Main body of a small board feeder's head, 4,000 a year, in dust; x runs along the feed and y up from the first shaft, z forward from the wall. It hangs on a socket at (163, 80), 70 mm across to z −24 and 63 behind, under 260 N, and carries 12 mm shafts in 16 mm bushes at x 0, 88.9, 139.7; round each, a sprung 35 mm arm (bore 25) swinging 30 to 17.5° below level, the last toward +x, the others −x; and a motor at x 29, y 43, z 15 (26 mm spigot, M5 31 fore and aft) with its greased worm. Screws: rear cover M4 (2, 28), (114.5, 26), (114.5, −30); front cover M5 (53, 0); gear cap M3 (12, ±23.5), (45, ±19); handle M5 (−41, 27), M4 x −41, z −13.5; control box M4 x 79.5, 96.5, z −14; earth M4 (74, 31), its wire coming down from the control box through a bush in a 6 mm hole at x 98, z −22.

So many bores in fixed relation call for one piece, and 4,000 a year pays for a die. It is A380 with 3 mm walls: a tray 30 mm deep, open to the rear, with a chain housing standing 39 mm forward. The motor's seat needs a slide in the die.

Each shaft has one sleeve through the wall. Its bore holds two bushes, and its outside, turned to 25 mm, carries the swing arm, so arm and shaft share an axis. Two cast stops per arm set its travel, and a peg holds the spring's leg.

A wall round the worm makes a separate room, so the grease stays in and the dust out. The socket's ring is bored 70 mm down to a lip 6 mm thick, which can be clamped from both sides.

The rear motor screw lies inside the tray, so a 10 mm hole in the floor lets in screw and key. The seat, the ring's lip and the sleeves' ends carry 0.5 mm of stock for machining. The case is then powder coated, with bores, threads and all machined faces masked, the sleeves' turned outsides and the earth lug's face among them.

The part in CadQuery (millimetres):

```python
"""Case. The brief counts x and y from the first shaft, which stands here at (-68, 54)."""

import math
import cadquery as cq

DRAFT = 1.5
SLOPE = math.tan(math.radians(DRAFT))
BOX_DRAFT = 1
BOX_SLOPE = math.tan(math.radians(BOX_DRAFT))
PITCHES = {3: 0.5, 4: 0.7, 5: 0.8}  # ISO coarse threads
CIRCLIPS = {25: (23.9, 1.2)}  # DIN 471: groove, thickness
CASE_WALL, CASE_DEPTH, CASE_BOTTOM, CASE_TOP = 3, 30, 6, 96
TAIL_X, TAIL_R = -103, 48
CHIN, NOSE, TOWER_FOOT = (135, CASE_BOTTOM), (163, 34), (137, 113)
BALL_X = 95
BALL_Y = 134
RING_R, RING_BORE, TOWER_W, TOWER_TOP = 40.5, 70, 84, 149
LIP_BORE, LIP_Z = 63, -24  # the ring's inner lip, to which the socket is clamped
HOUSING_L, HOUSING_H, HOUSING_Z, LIP_H = 205, 62, 39, 2.5
SEAT_R, SEAT_Y, SEAT_UNDER, NOTCH_Y, PAD_Y = 38, 97, 85.6, 92, 99.75
STOCK = 0.5  # left on cast faces that are machined
HANDLE_SCREW = (-109, 81)
HEEL_Z = -13.5
HEEL_END = -19
COVER_SCREW_X, POST_Z = -15, 29
OPENING_Y = 21
GUARD_Z = -43
WHEEL_COVER_SCREWS = [(-66, 82), (46.5, 80), (46.5, 24)]
BOX_SCREWS, EARTH_WAY, EARTH_SCREW, EARTH_Z = [(11.5, -14), (28.5, -14)], (30, -22), (6, 85), -14  # the box's screws are driven through its rear cord hole
MAIN_PITCH, MAIN_TEETH, MAIN_LINKS = 12.7, 10, (24, 18)  # ISO 606 chain 081, from shaft to shaft
ARM_PITCH, ARM_TEETH, ARM_LINKS = 6.35, 15, 26  # ISO 606 chain 04C, from shaft to roller
SPANS = [(links - MAIN_TEETH) / 2 * MAIN_PITCH for links in MAIN_LINKS]
SHAFT_Y, FIRST_X = 54, -68
SHAFT_X = [FIRST_X, FIRST_X + SPANS[0], FIRST_X + sum(SPANS)]
HOUSING_X = FIRST_X + sum(SPANS) / 2
WORM_MODULE = 1.5
WORM_STARTS = 2
WORM_D = 18.5
WHEEL_TEETH = 26
WHEEL_FROM = 7.2
WHEEL_HELIX = math.degrees(math.asin(WORM_STARTS * WORM_MODULE / WORM_D))
WHEEL_MODULE = WORM_MODULE / math.cos(math.radians(WHEEL_HELIX))
MOTOR_X, MOTOR_Z = FIRST_X + (WORM_D + WHEEL_MODULE * WHEEL_TEETH) / 2, 15
MOTOR_SPIGOT = 26
MOTOR_SCREW_R = 31
RIB_X, GEAR_ROOM_R, KEY_HOLE = -23, 24.5, 10
GEAR_CAP_SCREWS = [(x, SHAFT_Y + side * y) for x, y in ((-56, 23.5), (RIB_X, 19)) for side in (-1, 1)]
BUSH_D = 16
SLEEVE_D, SLEEVE_FOOT, SLEEVE_END, SLEEVE_RING_Z = 25, -4, -29.2, -27.5
SLEEVE_FRONTS = [WHEEL_FROM - 0.2, 32, 32]
ROLLER_Y = 36.5
SWING_L = (ARM_LINKS - ARM_TEETH) / 2 * ARM_PITCH
SWING_Z = -26
SWING_HUB = 36
SWING_BOSS = 19
SIDES = (-1, -1, 1)  # the way that each swing arm points
SWING_SPREAD = math.degrees(math.acos((SWING_HUB - SWING_BOSS) / 2 / SWING_L))
LIFT = 7
DROOP = math.degrees(math.asin((SHAFT_Y - ROLLER_Y) / SWING_L))
LIFTED = math.degrees(math.asin((SHAFT_Y - ROLLER_Y - LIFT) / SWING_L))
LUG_W, LUG_L, PEG_D, PEG_X = 7, 6, 7, 25
SPRING_WIRE = 3.5
SPRING_R = 21
BOX_X = 20
BOX_W = 44


def post(d, z0, z1, *points):
    """A round boss at each point, d across at z0 and narrowing toward z1."""
    h = abs(z1 - z0)
    cone = cq.Solid.makeCone(d / 2, d / 2 - h * SLOPE, h, cq.Vector(0, 0, 0), cq.Vector(0, 0, 1 if z1 > z0 else -1))
    return cq.Workplane(origin=(0, 0, z0)).pushPoints(points).eachpoint(lambda loc: cone.moved(loc), True)


def bore(d, z0, z1, *points):
    return cq.Workplane(origin=(0, 0, z0)).pushPoints(points).circle(d / 2).extrude(z1 - z0)


def tapped(d, z, depth, *points):
    """A blind thread at each point, from z up or down by depth, drilled three pitches deeper."""
    drilled = depth + math.copysign(3 * PITCHES[d], depth)
    return bore(d, z, z + depth, *points).union(bore(d - PITCHES[d], z, z + drilled, *points))


def drafted(flat, z0, z1, angle=DRAFT):
    """An outline that stands at z0 and narrows toward z1."""
    body = flat.extrude(abs(z1 - z0), taper=angle)
    if z1 < z0:
        body = body.mirror("XY")
    return body.translate((0, 0, z0))


def edge_arc(h, r, angle=DRAFT):
    """Rounds the top of a leaning wall, h high, or with a negative r its foot: points from the wall to the flat."""
    a = math.radians(angle)
    centre = -(h - r) * math.tan(a) - r / math.cos(a)
    return [(centre + r * math.cos(t), h - r + r * math.sin(t)) for t in (a, math.pi / 4 + a / 2, math.pi / 2)]


def moulded(outline, z0, z1, angle=DRAFT, edge=0, foot=0):
    """A smooth outline that stands at z0 and narrows toward z1, its wall's section taken all the way round.

    The edge at z1 may be rounded. A rounded foot has a collar, 4 wide and 1 deep, that is let into the floor.
    """
    wire = outline.val()
    h, up, base = abs(z1 - z0), 1 if z1 > z0 else -1, -1 if foot else 0

    def section(point, out):
        flat = cq.Workplane(cq.Plane((point.x, point.y, z0), out, out.cross(cq.Vector(0, 0, up)))).moveTo(-5.5, base)
        if foot:
            wall, middle, flat_end = edge_arc(0, -foot, angle)
            flat = flat.lineTo(4, base).lineTo(4, 0).lineTo(*flat_end).threePointArc(middle, wall)
        else:
            flat = flat.lineTo(0, 0)
        if edge:
            wall, middle, flat_end = edge_arc(h, edge, angle)
            flat = flat.lineTo(*wall).threePointArc(middle, flat_end)
        else:
            flat = flat.lineTo(-h * math.tan(math.radians(angle)), h)
        return flat.lineTo(-5.5, h).close()

    body = cq.Workplane(obj=wire.offset2D(-5)[0]).toPending().extrude(up * (h - base)).translate((0, 0, z0 + up * base))
    middle_point = wire.Center()
    for e in wire.Edges():
        p, q = e.startPoint(), e.endPoint()
        if e.geomType() == "CIRCLE":
            centre, halfway = e.arcCenter(), e.positionAt(0.5)
            if (p - centre).cross(halfway - centre).z < 0:
                p = q
            r = (p - centre).Length
            turn = math.degrees(2 * (p - centre).getAngle(halfway - centre))
            piece = section(p, (p - centre).normalized()).revolve(turn, (-r, 0, 0), (-r, up, 0))
        else:
            out = (q - p).cross(cq.Vector(0, 0, 1)).normalized()
            if out.dot(p - middle_point) < 0:
                out = out * -1
            flat = section(p, out)
            piece = flat.extrude((q - p).dot(flat.plane.zDir))
        body = body.union(piece)
    return body


def obround(length, height, x=0, y=0):
    return cq.Workplane(origin=(x, y, 0)).slot2D(length, height)


def oblong(w, h, r, x=0, y=0):
    return cq.Workplane(origin=(x, y, 0)).placeSketch(cq.Sketch().rect(w, h).vertices().fillet(r))


def case_outline(inset=0, top=CASE_TOP):
    flank = NOSE[0] + (TOWER_FOOT[0] - NOSE[0]) * (top - NOSE[1]) / (TOWER_FOOT[1] - NOSE[1])
    heel = (TAIL_X - math.sqrt(TAIL_R ** 2 - (CASE_TOP - TAIL_R - CASE_BOTTOM) ** 2), CASE_BOTTOM)
    step = [(BALL_X, top), (BALL_X, CASE_TOP)] if top > CASE_TOP else []  # hidden in the tower
    flat = cq.Workplane().moveTo(*heel)
    for corner in (CHIN, NOSE, (flank, top), *step, (TAIL_X, CASE_TOP)):
        flat = flat.lineTo(*corner)
    wire = flat.threePointArc((TAIL_X - TAIL_R, CASE_TOP - TAIL_R), heel).close().val()
    for (x, y), r in ((NOSE, 26), (CHIN, 12), (heel, 12), ((flank, top), 9)):
        vertex = min(wire.Vertices(), key=lambda v: math.hypot(v.X - x, v.Y - y))
        wire = wire.fillet2D(r, [vertex])
    if inset:
        wire = wire.offset2D(-inset)[0]
    return cq.Workplane(obj=wire).toPending()


def tower_pocket(side):
    """Between the ring and a lower corner of the tower, with corners of radius 2."""
    r, right, bottom = RING_BORE / 2 + 3.5, TOWER_W / 2 - CASE_WALL, CASE_TOP - BALL_Y
    near = math.sqrt((r + 2) ** 2 - (bottom + 2) ** 2)
    high = -math.sqrt((r + 2) ** 2 - (right - 2) ** 2)
    k = r / (r + 2)
    return (
        cq.Workplane(origin=(BALL_X, BALL_Y, 0))
        .moveTo(side * near, bottom)
        .lineTo(side * (right - 2), bottom)
        .tangentArcPoint((side * right, bottom + 2), relative=False)
        .lineTo(side * right, high)
        .tangentArcPoint((side * (right - 2) * k, high * k), relative=False)
        .tangentArcPoint((side * near * k, (bottom + 2) * k), relative=False)
        .tangentArcPoint((side * near, bottom), relative=False)
        .close()
    )


def seat_side(r, back):
    """The ends of the straight side of the motor's seat: x from the motor's axis, y against the head's z."""
    run = MOTOR_Z - back
    x, y = r * math.cos(math.radians(DRAFT)), -r * math.sin(math.radians(DRAFT))
    return (x, y), (x + (run - y) * SLOPE, run)


def upright(x, y, z):
    """A workplane in the head whose own z points up."""
    return cq.Workplane(cq.Plane((x, y, z), (1, 0, 0), (0, 1, 0)))


def pivot(k, droop):
    """Swing arm k: x toward its roller."""
    return cq.Location((SHAFT_X[k], SHAFT_Y, 0), (0, 0, 1), -droop if SIDES[k] > 0 else 180 + droop)


def round_lug(flat, r, lug, side):
    """Takes the wall of the gear room round a screw of the gear cap."""
    x, y = GEAR_CAP_SCREWS[0][0], SHAFT_Y - GEAR_CAP_SCREWS[0][1]
    edge = 1.5
    rise = r - edge - y
    run = math.sqrt((lug + edge) ** 2 - rise ** 2)
    k = lug / (lug + edge)
    if side < 0:
        run = -run
    return (
        flat.lineTo(x + run, side * r)
        .tangentArcPoint((x + run * k, side * (y + rise * k)), relative=False)
        .tangentArcPoint((x - run * k, side * (y + rise * k)), relative=False)
        .tangentArcPoint((x - run, side * r), relative=False)
    )


def gear_room(r, right, lug=0):
    """Round the worm and its wheel."""
    centre = HOUSING_X - (HOUSING_L - HOUSING_H) / 2
    flat = cq.Workplane(origin=(0, SHAFT_Y, 0)).moveTo(centre, -r)
    if lug:
        flat = round_lug(flat, r, lug, -1)
    flat = (
        flat.lineTo(right - 2, -r)
        .tangentArcPoint((right, 2 - r), relative=False)
        .lineTo(right, r - 2)
        .tangentArcPoint((right - 2, r), relative=False)
    )
    if lug:
        flat = round_lug(flat, r, lug, 1)
    return flat.lineTo(centre, r).tangentArcPoint((centre, -r), relative=False).close()


def sleeve(top):
    """Holds a shaft's two bushes, and carries its swing arm."""
    r = SLEEVE_D / 2 - 0.02
    groove, t = CIRCLIPS[SLEEVE_D]
    return (
        cq.Workplane("XZ")
        .polyline([
            (0, top),
            (BUSH_D / 2 + 4.5 - top * SLOPE, top),
            (BUSH_D / 2 + 4.5, 0),
            (SWING_HUB / 2, -CASE_WALL / 2),
            (SWING_HUB / 2 - 0.083, SLEEVE_FOOT),
            (r, SLEEVE_FOOT),
            (r, SLEEVE_RING_Z + t + 0.1),
            (groove / 2, SLEEVE_RING_Z + t + 0.1),
            (groove / 2, SLEEVE_RING_Z),
            (r, SLEEVE_RING_Z),
            (r, SLEEVE_END),
            (0, SLEEVE_END),
        ])
        .close()
        .revolve(360, (0, 0, 0), (0, 1, 0))
    )


def pocket_outline(z, inset=0):
    """The pocket round the motor's spigot, at height z and with its walls moved inward."""
    r, hub = SEAT_R - 3.5 - inset, MOTOR_SPIGOT / 2 + 3 + inset
    (x, y), (w, run) = seat_side(r, 2 + inset)
    mid = r * math.sqrt(0.5)
    lug, lug_top, neck_x = 9 + inset, 8 - MOTOR_SCREW_R + inset, 14 + inset
    foot = -math.sqrt(r ** 2 - lug ** 2)
    neck = math.sqrt(hub ** 2 - neck_x ** 2)
    wire = (
        cq.Workplane(origin=(0, 0, z))
        .moveTo(lug, foot)
        .threePointArc((mid, -mid), (x, y))
        .lineTo(w, run)
        .lineTo(neck_x, run)
        .lineTo(neck_x, neck)
        .threePointArc((0, -hub), (-neck_x, neck))
        .lineTo(-neck_x, run)
        .lineTo(-w, run)
        .lineTo(-x, y)
        .threePointArc((-mid, -mid), (-lug, foot))
        .lineTo(-lug, lug_top)
        .lineTo(lug, lug_top)
        .close()
        .val()
    )
    # the arc already runs smoothly into the straight sides, near y = 0
    wire = wire.fillet2D(1.5 - inset, [v for v in wire.Vertices() if abs(v.Y) > 2 and abs(v.Y - lug_top) > 0.01])
    return wire.fillet2D(1.5 + inset, [v for v in wire.Vertices() if abs(v.Y - lug_top) < 0.01])


def seat_pockets():
    """Cored out under the motor."""
    depth = 9
    walls = [pocket_outline(0), pocket_outline(-depth, depth * math.tan(math.radians(3)))]
    pockets = cq.Workplane(obj=cq.Solid.makeLoft(walls, True))
    for side in (-1, 1):
        pockets = pockets.union(drafted(oblong(14, 26, 2, side * 23.5, -0.5), 0, -13, 3))
    return pockets.rotate((0, 0, 0), (1, 0, 0), -90).translate((MOTOR_X, SEAT_Y + STOCK, MOTOR_Z))


rim, floor = -CASE_DEPTH, -CASE_WALL
case = moulded(case_outline(top=TOWER_FOOT[1] + 6), rim, 0, edge=4)

# chain housing, with the lip that the chain cover fits over
grown = 2 * HOUSING_Z * BOX_SLOPE
housing = obround(HOUSING_L + grown, HOUSING_H + grown, HOUSING_X, SHAFT_Y)
case = case.cut(obround(HOUSING_L + grown + 8, HOUSING_H + grown + 8, HOUSING_X, SHAFT_Y).extrude(-1))
case = case.union(moulded(housing, 0, HOUSING_Z, BOX_DRAFT, foot=2.5))
case = case.union(drafted(obround(HOUSING_L - 4.4, HOUSING_H - 4.4, HOUSING_X, SHAFT_Y), HOUSING_Z, HOUSING_Z + LIP_H))

# tower, with the ring for the socket
tower_h, half = TOWER_TOP - CASE_TOP + 12, TOWER_W / 2
wall, middle, flat_end = edge_arc(CASE_DEPTH, 1.5)
tower = (
    cq.Workplane("XZ", origin=(BALL_X, TOWER_TOP - tower_h, rim))
    .moveTo(-half, 0)
    .lineTo(half, 0)
    .lineTo(half + wall[0], wall[1])
    .threePointArc((half + middle[0], middle[1]), (half + flat_end[0], flat_end[1]))
    .lineTo(-half - flat_end[0], flat_end[1])
    .threePointArc((-half - middle[0], middle[1]), (-half - wall[0], wall[1]))
    .close()
    .extrude(-tower_h)
)
tower = tower.intersect(
    cq.Workplane("YZ", origin=(BALL_X, TOWER_TOP, rim))
    .moveTo(-tower_h, 0)
    .lineTo(0, 0)
    .lineTo(*wall)
    .threePointArc(middle, flat_end)
    .lineTo(-tower_h, CASE_DEPTH)
    .close()
    .extrude(TOWER_W, both=True)
)
ring = (
    cq.Workplane("XZ", origin=(BALL_X, BALL_Y, rim))
    .lineTo(RING_R, 0)
    .lineTo(RING_R + wall[0], wall[1])
    .threePointArc((RING_R + middle[0], middle[1]), (RING_R + flat_end[0], flat_end[1]))
    .lineTo(0, CASE_DEPTH)
    .close()
    .revolve(360, (0, 0, 0), (0, 1, 0))
)
case = case.union(tower.union(ring))

guard_h = rim - GUARD_Z
below_opening = (
    cq.Workplane("YZ")
    .polyline([(-20, rim), (OPENING_Y, rim), (OPENING_Y - guard_h * SLOPE, GUARD_Z), (-20, GUARD_Z)])
    .close()
    .extrude(200, both=True)
)
guard = (
    moulded(case_outline(), rim, GUARD_Z)
    .cut(moulded(case_outline(CASE_WALL - guard_h * SLOPE), GUARD_Z, rim))
    .intersect(below_opening)
)
case = case.union(guard)

# motor seat and the pad for the control box
(seat_x, seat_y), (seat_w, seat_run) = seat_side(SEAT_R, rim)
seat = (
    upright(MOTOR_X, SEAT_UNDER - 2.4, MOTOR_Z)
    .moveTo(-seat_x, seat_y)
    .threePointArc((0, -SEAT_R), (seat_x, seat_y))
    .lineTo(seat_w, seat_run)
    .lineTo(-seat_w, seat_run)
    .close()
    .extrude(SEAT_Y - SEAT_UNDER + 2.4)
    .cut(drafted(oblong(90, 20, 1, MOTOR_X, SEAT_UNDER - 9.6), HOUSING_Z + 16, HOUSING_Z))
    .cut(drafted(oblong(12, 20, 1, MOTOR_X, NOTCH_Y - 10 - STOCK), HOUSING_Z + 16, HOUSING_Z + 1))
)
pad = drafted(oblong(BOX_W - 6, 12, 2, BOX_X + 1, PAD_Y + 1.2 - 6), rim, -1)
pad = pad.cut(upright(BOX_X + 1, PAD_Y, rim / 2).rect(BOX_W, CASE_DEPTH).extrude(3))
case = case.union(seat).union(pad)

# cored out under the motor, before the walls behind it are made
case = case.cut(seat_pockets())

# the hollows
case = case.cut(moulded(case_outline(CASE_WALL), rim, floor, edge=1.5))
case = case.cut(drafted(oblong(38, 9, 3, MOTOR_X, SEAT_UNDER), floor, 0, 5))  # thins the wall behind the motor's seat
for side in (-1, 1):
    case = case.cut(drafted(tower_pocket(side), rim, floor))
case = case.cut(moulded(obround(HOUSING_L - 7, HOUSING_H - 7, HOUSING_X, SHAFT_Y), HOUSING_Z + LIP_H, 0, BOX_DRAFT, edge=1.5))

# the worm's greased room, with a ledge all round for the gear cap
case = case.union(drafted(gear_room(HOUSING_H / 2 - 1, RIB_X + 3.2), 0, POST_Z))
case = case.cut(drafted(gear_room(GEAR_ROOM_R, RIB_X - 3.3, lug=3.3), POST_Z, 0, BOX_DRAFT))

case = case.union(post(10, 0, POST_Z, (COVER_SCREW_X, SHAFT_Y)))
case = case.union(drafted(oblong(COVER_SCREW_X - RIB_X, 6, 1, (RIB_X + COVER_SCREW_X) / 2, SHAFT_Y), 0, POST_Z - 1))
case = case.union(post(9.4, floor, rim, *WHEEL_COVER_SCREWS))
case = case.union(post(10, floor, floor - 8, HANDLE_SCREW))
case = case.union(drafted(oblong(9, 4.8, 2, HANDLE_SCREW[0], CASE_TOP - 4.7), floor, HEEL_END))
case = case.union(post(8.6, floor, EARTH_Z, EARTH_SCREW))
for x, front in zip(SHAFT_X, SLEEVE_FRONTS):
    case = case.union(sleeve(front).translate((x, SHAFT_Y, 0)))

# each swing arm's two stops
reach = (SWING_BOSS + LUG_W + LUG_L) / 2 - (floor - SWING_Z) * SLOPE
stop = drafted(obround(LUG_W + LUG_L, LUG_W, reach), floor, SWING_Z + 2).val()
for k in range(3):
    for droop, side in ((DROOP, -1), (LIFTED, 1)):
        place = pivot(k, droop) * cq.Location((SWING_L, 0, 0), (0, 0, 1), side * SIDES[k] * SWING_SPREAD)
        case = case.union(cq.Workplane(obj=stop.moved(place)))

# the spring's fixed leg bears here
pegs = [(x + side * PEG_X, SHAFT_Y + SPRING_R + (SPRING_WIRE + PEG_D) / 2 - 0.05) for x, side in zip(SHAFT_X, SIDES)]
case = case.union(post(PEG_D, floor, floor - 7, *pegs))

# core round the worm
worm_core = cq.Solid.makeCone(
    MOTOR_SPIGOT / 2 - 0.4, MOTOR_SPIGOT / 2 - 1, 21, cq.Vector(MOTOR_X, SEAT_Y + STOCK, MOTOR_Z), cq.Vector(0, -1, 0)
)
case = case.cut(cq.Workplane(obj=worm_core))

# holes from above and below
case = (
    case.cut(upright(MOTOR_X, SEAT_Y, MOTOR_Z).circle(MOTOR_SPIGOT / 2).extrude(-6))
    .cut(upright(MOTOR_X, SEAT_Y, MOTOR_Z).pushPoints([(0, MOTOR_SCREW_R), (0, -MOTOR_SCREW_R)]).circle(5.5 / 2).extrude(-8))
    .cut(upright(0, PAD_Y, 0).pushPoints([(x, -z) for x, z in BOX_SCREWS]).circle(4 / 2).extrude(-8))
    .cut(upright(EARTH_WAY[0], PAD_Y, EARTH_WAY[1]).circle(6 / 2).extrude(-8))
    .cut(upright(EARTH_WAY[0], PAD_Y, EARTH_WAY[1]).circle(8.5 / 2).extrude(-1.2))
    .cut(upright(HANDLE_SCREW[0], CASE_TOP, HEEL_Z).circle(4 / 2).extrude(-8))
    # lets in the motor's rear screw and its key
    .cut(upright(MOTOR_X, CASE_BOTTOM, MOTOR_Z - MOTOR_SCREW_R).circle(KEY_HOLE / 2).extrude(2 * CASE_WALL, both=True))
)

# holes from the front and back
case = (
    case.cut(bore(BUSH_D, SLEEVE_END, HOUSING_Z, *[(x, SHAFT_Y) for x in SHAFT_X]))
    .cut(tapped(3, POST_Z, -7, *GEAR_CAP_SCREWS))
    .cut(tapped(5, POST_Z, -15, (COVER_SCREW_X, SHAFT_Y)))
    .cut(tapped(4, rim, 10, *WHEEL_COVER_SCREWS))
    .cut(tapped(4, EARTH_Z, 8, EARTH_SCREW))
    .cut(bore(5, 0, -CASE_WALL - 8, HANDLE_SCREW))
    .cut(bore(RING_BORE, 0, LIP_Z, (BALL_X, BALL_Y)))
    .cut(bore(LIP_BORE, LIP_Z, rim, (BALL_X, BALL_Y)))
)

result = case
```
